- Job: hold the root of a drone's arm tube in the hub, and keep the hub's two plates apart.
- Tube: 35 mm outside, 33 mm inside, sawn square. It slides in from outside after the hub is bolted up loosely, and must stop at a set depth.
- Electric leads leave the tube's inner end and mustn't rub on its edge.
- Plates: 41 mm apart, the tube's axis midway.
- Four M4 bolts run from plate to plate, 92 and 137 mm from the hub's axis and 23 mm to each side of the tube.
- An M3 screw comes down through the upper plate, 94 mm from the hub's axis, to keep the tube from turning.
- Load: 99 N m of upward bending at the tube.
- Room: 85 to 155 mm from the hub's axis, 60 mm wide. Beside one arm the rim of a cable grommet, 2 mm high on the lower plate, comes within 25 mm of the tube's axis, from 105 to 123 mm out.
- Spray mist and vibration. 1,800 a year.

The four plate bolts are there anyway, so they do the clamping too. The block is bored to 35.1 mm and slit by 1.5 mm along one side. Tightening the bolts closes the slit on the tube.

The clamp is also the web between the plates. Over 41 mm, 99 N m becomes at most 2.4 kN, shared by four bolts at 0.6 kN each. Length helps the grip, so it runs 5 mm past each bolt row, 55 mm in all.

Aluminium 6061-T6 is sawn from flat bar, 56 mm wide, and bored on the lathe. The same set-up waists the middle to 40.5 mm diameter, which leaves a 2.7 mm sleeve between two 10 mm end blocks where the bolts pass. The waist also clears the grommet.

At the inner end a lip, 1.5 mm thick with a 32 mm bore, stops the tube. It stands 0.5 mm inside the tube's bore, so the leads touch the lip and not the sawn edge. Square edges on the lip would chafe the leads in their turn, so both are rounded to 0.5 mm, which still leaves a flat seat under the tube's whole wall. The slit is deburred where it cuts the lip. The crown is tapped M3 for the locking screw.

The model, in build123d:

```python
"""Root clamp. A slit sleeve that the plate bolts draw shut. As the web between the plates it takes the arm's 100 N m.

The tube slides in against a lip, which keeps the leads off its sawn end; a screw in the crown clocks it.

z = 0 is the clamp's inner end, 87 mm from the hub's axis; z runs outward along the tube, and y is up."""

from build123d import *

CLEAR = {3: 3.4, 4: 4.5, 5: 5.5, 6: 6.6, 8: 8.4}
LEAD_IN = 0.4
CLAMP_H, CLAMP_W, CLAMP_RS, CLAMP_BOLT_Y, CLAMP_SLIT, CLAMP_END, CLAMP_WAIST = 41, 56, (92, 137), 23, 1.5, 10, 40.5
CLAMP_START, CLAMP_LIP, TUBE_LOCK_R = CLAMP_RS[0] - CLAMP_END / 2, (32, 1.5, 0.5), 94  # the tube stops on a lip: bore, thickness, radius of its edges
CLAMP_L, CLAMP_STATIONS = CLAMP_RS[1] + CLAMP_END / 2 - CLAMP_START, [r - CLAMP_START for r in CLAMP_RS]
TUBE_D = 35
TO_Y = Rot(-90, 0, 0)
UP = (Align.CENTER, Align.CENTER, Align.MIN)


def rod(d, z0, z1, mode=Mode.ADD):
    with Locations((0, 0, min(z0, z1))):
        Cylinder(d / 2, abs(z1 - z0), align=UP, mode=mode)


def cone(d0, d1, z0, z1, mode=Mode.ADD):
    with Locations((0, 0, min(z0, z1))):
        Cone(*((d0 / 2, d1 / 2) if z0 < z1 else (d1 / 2, d0 / 2)), abs(z1 - z0), align=UP, mode=mode)


def hole(d, z0, z1):
    rod(d, z0, z1, Mode.SUBTRACT)


def lead_in(d, z, inward):
    """Chamfers the mouth of a bore."""
    cone(d + 2 * LEAD_IN, d, z, z + inward * LEAD_IN, Mode.SUBTRACT)


NECK_BORE = TUBE_D + 0.1

with BuildPart() as clamp:
    Box(CLAMP_W, CLAMP_H, CLAMP_L, align=UP)
    hole(2 * CLAMP_W, CLAMP_END, CLAMP_L - CLAMP_END)
    rod(CLAMP_WAIST, CLAMP_END, CLAMP_L - CLAMP_END)
    Hole(CLAMP_LIP[0] / 2)
    hole(NECK_BORE, CLAMP_LIP[1], CLAMP_L)
    lead_in(NECK_BORE, CLAMP_L, -1)
    # The leads rub on the lip, so both its edges are rounded
    fillet([edge for edge in clamp.edges().filter_by(GeomType.CIRCLE) if abs(edge.radius - CLAMP_LIP[0] / 2) < 0.01], CLAMP_LIP[2])
    Box(CLAMP_W, CLAMP_SLIT, CLAMP_L, align=(Align.MIN, Align.CENTER, Align.MIN), mode=Mode.SUBTRACT)  # deburr where it cuts the lip
    with Locations([Pos(x, 0, z) * TO_Y for x in (-CLAMP_BOLT_Y, CLAMP_BOLT_Y) for z in CLAMP_STATIONS]):
        Hole(CLEAR[4] / 2)
    with Locations(Pos(0, 0, TUBE_LOCK_R - CLAMP_START) * TO_Y):
        hole(3, 0, CLAMP_H)

result = clamp.part
```
